This upright block holds the right-hand ends of the tying gear's shafts. Measure from the cam shaft's axis and the block's inner face.

- Cam shaft: 6303 bearing (47 × 14 mm), located here.
- Indexing shaft: two 608 bearings (22 × 7 mm), 21 mm forward, 85 up.
- Cord holder's housing, on the inner face: axis 21 forward, 127 up. From that axis, M8 threads 30 to each side, 5 up; 6 mm dowels 30 to each side, 12 down. Its 18 mm gear hub passes through the block, and the unit is lowered in from above.
- Base: 93.2 down; M8 screws 12 forward and 66 back.
- Front block: M8 threads 53.5 back, 33 and 63 down.
- Tie rod: M8, 58 forward, 60 down.

Gears turn 20 mm out from the inner face. The table's underside is 149.7 up.

At stall, 26 N m on a bevel gear of 21.1 mm mean radius loads the cam bearing with 1.2 kN across and 0.3 kN outward. Two people carry the machine, so save weight. 300 a year.

All three axes sit in one plate, because gears and indexing depend on their distances. Outline, holes and the outer seats are milled from the outer face in one holding; the inner small bearing's seat follows from the other face.

The plate is 19.05 mm thick, which leaves 1 mm to the gears. The cam bearing's seat is 14 mm deep from outside, against a 5 mm shoulder. The gear pushes the bearing outward, away from that shoulder, so two M5 threads beside the seat take screws with washers that hold its outer ring. The small bearings enter from both faces, with a 5 mm rib between them.

For the holder a slot 22 mm wide is open at the top, so its 18 mm gear hub drops in with the unit already built. The dowel holes are reamed together with the housing, and the two stay a pair.

The block holds about 0.44 dm³. Steel would add 0.44 × 5.15 = 2.3 kg, so it is aluminium 6061. The foot is tapped M8, 14 mm deep, for the base screws.

The part in build123d (millimetres):

```python
"""Main block. The origin is the cam shaft's axis at the inner face; X points back, Y up and Z outward. So UP and DOWN below run through the plate, and REAR runs up from the foot."""

from math import acos, atan2, cos, degrees, radians, sin
from build123d import *

def polar(radius, angle, about=(0, 0)):
    return Vector(about) + Vector(radius * cos(radians(angle)), radius * sin(radians(angle)))


def heading(way):
    return degrees(atan2(way.Y, way.X))


T5 = 4.76
T19 = 19.05
PRESS = 0.02
LEAD_IN = 0.5
PITCH = {3: 0.5, 4: 0.7, 5: 0.8, 6: 1, 8: 1.25, 12: 1.75, 16: 2}
CLEAR = {3: 3.4, 4: 4.5, 5: 5.5, 6: 6.6, 8: 9}
RETAINER_SCREWS = [(-29, 0), (29, 0)]
TAP_L = {4: 9, 5: 12, 6: 15, 8: 14}
BEARINGS = {608: (8, 22, 7), 6001: (12, 28, 8), 6003: (17, 35, 10), 6202: (15, 35, 11), 6303: (17, 47, 14)}
FOOT_H = 20
FLOOR = FOOT_H + T5
NEEDLE_Y = -138
MOTOR = Vector(39, 158)
WORM_CENTRES = 40
MAIN = Vector(75, MOTOR.Y - WORM_CENTRES)
FRONT_BLOCK_Y = -80
CAM = Vector(-124, MAIN.Y)
WALL_Y = (-148, -48)
WALL_SCREW_Y = (-136, -58)
LONG_TIE = Vector(-182, 58)
CORNER_SCREWS = [Vector(FRONT_BLOCK_Y + T19 / 2, z) for z in (55, 85)]
CORD_OFFSET = 7  # the needle's plane behind the axis
HOLDER = Vector(NEEDLE_Y - CORD_OFFSET, 245)
FORK_HALF_W = 38.1
FORK_HALF_H = 19.05
FORK_SCREWS = [(-30, 5), (30, 5)]
FORK_PINS = [(-30, -12), (30, -12)]
GEAR_MODULE = 1.5
STAR_GEAR_TEETH = 28
HOLDER_GEAR_TEETH = 28
STAR = HOLDER - Vector(0, GEAR_MODULE * (STAR_GEAR_TEETH + HOLDER_GEAR_TEETH) / 2)
UP = (0, 0, 1)
DOWN = (0, 0, -1)
REAR = (0, 1, 0)
CUT, STANDING, MIDDLE = Mode.SUBTRACT, (Align.CENTER, Align.CENTER, Align.MIN), [(0, 0)]


def at_z(z, p):
    return Vector(Vector(p).X, Vector(p).Y, z)


def seat(point, way):
    """The piece's Z points that way."""
    return Plane(Vector(point), z_dir=way).location


def seen_from(origin, corners):
    return [(c[0] - origin.X, c[1] - origin.Y, *c[2:]) for c in corners]


def outline(corners):
    """A polygon; a third number rounds that corner."""
    corners = [tuple(c) for c in corners]
    with BuildSketch() as sketch:
        Polygon(*[c[:2] for c in corners], align=None)
        for c in corners:
            if len(c) > 2 and c[2]:
                fillet(sketch.vertices().sort_by_distance((*c[:2], 0))[0], c[2])
    return sketch.sketch


def wrapped(*circles):
    """The outline that a belt takes round circles (centre, radius), given anticlockwise."""
    circles = [(Vector(c), r) for c, r in circles]
    pairs = list(zip(circles, circles[1:] + circles[:1]))
    normals = [heading(b - a) - degrees(acos((ra - rb) / (b - a).length)) for (a, ra), (b, rb) in pairs]
    with BuildSketch() as sketch:
        with BuildLine():
            for k, ((a, ra), (b, rb)) in enumerate(pairs):
                before, after = normals[k - 1], normals[k]
                ThreePointArc(polar(ra, before, a), polar(ra, before + (after - before) % 360 / 2, a), polar(ra, after, a))
                Line(polar(ra, after, a), polar(rb, after, b))
        make_face()
    return sketch.sketch


def slot(a, b, width):
    return wrapped((a, width / 2), (b, width / 2))


def slab(sketch, z0, z1, mode=Mode.ADD, plane=Plane.XY):
    return extrude(plane.offset(z0) * sketch, z1 - z0, dir=plane.z_dir, mode=mode)


def peg(d, length, points, way, mode=Mode.ADD):
    with Locations(*[seat(p, way) for p in points]):
        Cylinder(d / 2, length, align=STANDING, mode=mode)


def drill(d, depth, points, way):
    peg(d, depth, points, way, CUT)


def bore(d, z0, z1, places=MIDDLE):
    drill(d, z1 - z0, [at_z(z0, p) for p in places], UP)


def tap(d, depth, points, way, spare=3):
    """A blind thread, drilled so many pitches deeper."""
    drill(round(d - PITCH[d], 1), depth + spare * PITCH[d], points, way)
    drill(d, depth, points, way)


def lead_in(d, point, way):
    with Locations(seat(point, way)):
        Cone(d / 2 + LEAD_IN, d / 2 - LEAD_IN, 2 * LEAD_IN, align=STANDING, mode=CUT)


def shoulder_d(number):
    """The bore behind an outer ring."""
    return BEARINGS[number][1] - (6 if number == 6303 else 4)


def seat_d(number):
    """The smallest ring takes half the interference."""
    return BEARINGS[number][1] - (PRESS / 2 if number == 608 else PRESS)


def bearing_seat(number, point, way):
    _, outside, width = BEARINGS[number]
    drill(seat_d(number), width, [point], way)
    lead_in(outside, point, way)


def wall_block(upper, t):
    """A block across the cam shaft, with an ear for the tie rod."""
    ear = [(LONG_TIE.X - 12, LONG_TIE.Y + 14, 8), (LONG_TIE.X - 12, LONG_TIE.Y - 14, 8), (WALL_Y[0], LONG_TIE.Y - 14, 7.5)]
    slab(outline(seen_from(CAM, [(WALL_Y[0], FLOOR), (WALL_Y[1], FLOOR), *upper, *ear])), 0, t)
    tap(8, TAP_L[8], [(y - CAM.X, FLOOR - CAM.Y, t / 2) for y in WALL_SCREW_Y], REAR)
    bore(CLEAR[8], 0, t, [LONG_TIE - CAM])


def twin_seats(number, t, place=(0, 0)):
    bore(shoulder_d(number), 0, t, [place])
    bearing_seat(number, at_z(0, place), UP)
    bearing_seat(number, at_z(t, place), DOWN)


top, holder = HOLDER.Y + FORK_HALF_H, HOLDER - CAM
with BuildPart() as piece:
    wall_block([(WALL_Y[1], 110, 20), (HOLDER.X + FORK_HALF_W, 215, 20), (HOLDER.X + FORK_HALF_W, top, 3), (HOLDER.X - FORK_HALF_W, top, 3), (HOLDER.X - FORK_HALF_W, 100, 20)], T19)
    bore(shoulder_d(6303), 0, T19)
    bearing_seat(6303, (0, 0, T19), DOWN)
    tap(5, TAP_L[5], [at_z(T19, p) for p in RETAINER_SCREWS], DOWN)
    twin_seats(608, T19, STAR - CAM)
    slab(slot(holder, holder + Vector(0, 30), 22), 0, T19, CUT)
    bore(CLEAR[8], 0, T19, [holder + p for p in FORK_SCREWS] + [p - CAM for p in CORNER_SCREWS])
    bore(6 - PRESS, 0, T19, [holder + p for p in FORK_PINS])

result = piece.part
```
